- The landing ramp at a litter-collecting boat's bow. A tipping scoop drops floating dummies of 55 x 20 x 14 mm on it, up to 22 g at a time, and they must slide aft into the hold.
- Datum: the top of the hull's rim, on the centre line, at its foremost edge.
- The rim is 12 mm wide from front to back and runs straight for 18 mm to each side.
- A pad, its top level with the rim's, lies from 14 to 24 mm aft and is 36 mm wide. The ramp is stuck to it.
- The hold begins 24 mm aft.
- The scoop's axle crosses 29.4 mm ahead and 7.9 mm below. Within 20 mm of the centre, and up to 100 mm above the rim, the parts turning with it stay forward of a plane 25 mm ahead of the datum; further out they swing aft of it.
- Wet; a film will cover the top. One is needed.

A dummy must not fall between scoop and hull, so the ramp reaches out over the rim. It ends 23 mm ahead, 2 mm short of the plane that the turning parts keep to. The gap from its lower front edge to the axle's centre is then 10 mm, less than the dummy's smallest side.

The sole is flat and rests on the rim and the pad. The top falls aft at 8 degrees, from 8.6 mm high in front to 2 mm at the hold. Whether wet dummies slide on that slope must be tried. A steeper one would raise the front edge that they have to clear.

A width of 36 mm matches the straight part of the rim and passes 2 mm inside the swinging parts. The front corners have an 8 mm radius. Two shallow slits, 0.6 mm wide, run up the front face.

The piece is a wedge, so sheet cutting alone will not make it simply. It is milled from a foam block lying on its sole, where the cutter reaches the slope and both front corners. The two slits are then scored by hand with a thin blade.

The model, in CadQuery:

```python
"""Chute nose. The solid's origin is the middle of the sole's aft edge, 24 mm aft of the datum; x runs aft, y up, z to port.
NOSE_AFT, NOSE_FRONT and RIM_Z count from the boat's own origin, where the datum lies at y = -166, z = 90."""

import math
import cadquery as cq

TUB_H = 90
RIM_Z = TUB_H
NOSE_W, NOSE_AFT, NOSE_FRONT, NOSE_R = 36, -142, -189, 8
NOSE_HEEL, NOSE_SLOPE = 2, 8                  # it falls aft, so that the catch slides into the hold
NOSE_SEAM, NOSE_SEAM_X = 0.6, 3


def nose_z(y):
    """The height of the nose's top."""
    return RIM_Z + NOSE_HEEL + (NOSE_AFT - y) * math.tan(math.radians(NOSE_SLOPE))


def nose_outline():
    """The wedge from the side: x runs aft, y up from its sole, which lies on the rim."""
    length = NOSE_AFT - NOSE_FRONT
    return (
        cq.Workplane("XY")
        .polyline([(-length, 0), (0, 0), (0, NOSE_HEEL), (-length, nose_z(NOSE_FRONT) - RIM_Z)])
        .close()
    )


seams = (
    cq.Workplane("XZ")
    .pushPoints([(NOSE_FRONT - NOSE_AFT, side * NOSE_SEAM_X) for side in (1, -1)])
    .rect(2 * NOSE_SEAM, NOSE_SEAM)
    .extrude(NOSE_W / 2, both=True)
)

result = (
    nose_outline()
    .extrude(NOSE_W / 2, both=True)
    .edges("|Y").edges("<X").fillet(NOSE_R)
    .cut(seams)
)
```
